- Carries the induced current in the rotor of a four-pole motor that gives 370 W at 1,370 rpm in a 1,500 rpm field.
- Rotor core: 64.4 mm across and 70 mm long. It has 18 closed slots, each 52 mm² in section, from 18 to 31.6 mm radius, skewed 15 degrees end to end. The current must link all slots at both ends.
- Shaft, fitted afterwards: a 26 mm collar against one end of the core, 22 mm diameter at the other.
- Winding heads surround both ends, 67 mm inside.
- The nearest bearing housing is 18.5 mm from the core's end.
- The rotor must run in balance.
- We have a light-alloy foundry, which casts the housings.
- 6,000 sets of bars a year, in a closed motor without oil.

Bars that fill closed, skewed slots cannot be pushed in, so the cage is die cast through the core in one shot. That also joins bars and end rings without a single soldered joint. The metal is A380, already in the foundry's furnace. It conducts less well than pure aluminium, and the large slots make up for that. At this speed the cage turns 370 x 130 / 1,370 = 35 W into heat.

With 18 bars and four poles, a ring carries 1 / (2 sin 20°) = 1.46 times a bar's current. Each ring is 8.5 mm thick and 17 mm wide, about 145 mm² or 2.8 bars, so the rings run cooler than the bars.

The ring's outside is 64 mm, which leaves 1.5 mm to the winding heads. Its bore is 30 mm at the mouth and about 29 mm at the core, clear of the 26 mm collar. Both taper so that the die lets go. The rings end at least 10 mm short of the bearing housings and have metal to spare for balancing holes.

The model, in CadQuery:

```python
"""Cage."""

import cadquery as cq
from math import radians, tan

DEEP_DRAFT, POCKET_DRAFT = 1, 3
STACK = 70
BARS = 18
SKEW = 15
BAR = [(18, -0.8), (31.6, -3), (31.6, 3), (18, 0.8)]  # the thin bridge over each bar lets little flux past it
END_RING_BORE, END_RING_D, END_RING_W = 30, 64, 8.5


def lean(depth, draft):
    """How far a drafted face falls away at this depth from the die's parting."""
    return abs(depth) * tan(radians(draft))


def make_end_ring():
    outer, bore = END_RING_D / 2, END_RING_BORE / 2
    return (
        cq.Workplane("XZ")
        .polyline([
            (bore - lean(END_RING_W, POCKET_DRAFT), 0),
            (outer, 0),
            (outer - lean(END_RING_W, DEEP_DRAFT), END_RING_W),
            (bore, END_RING_W),
        ])
        .close()
        .revolve(360, (0, 0, 0), (0, 1, 0))
        .faces(">Z")
        .edges(cq.selectors.RadiusNthSelector(-1))
        .fillet(1)
    )


end_ring = make_end_ring()
rotor_bar = cq.Workplane("XY").polyline(BAR).close().twistExtrude(STACK, SKEW)

cage = end_ring.mirror("XY").union(end_ring.translate((0, 0, STACK)))
for i in range(BARS):
    cage = cage.union(rotor_bar.rotate((0, 0, 0), (0, 0, 1), i * 360 / BARS))

result = cage
```
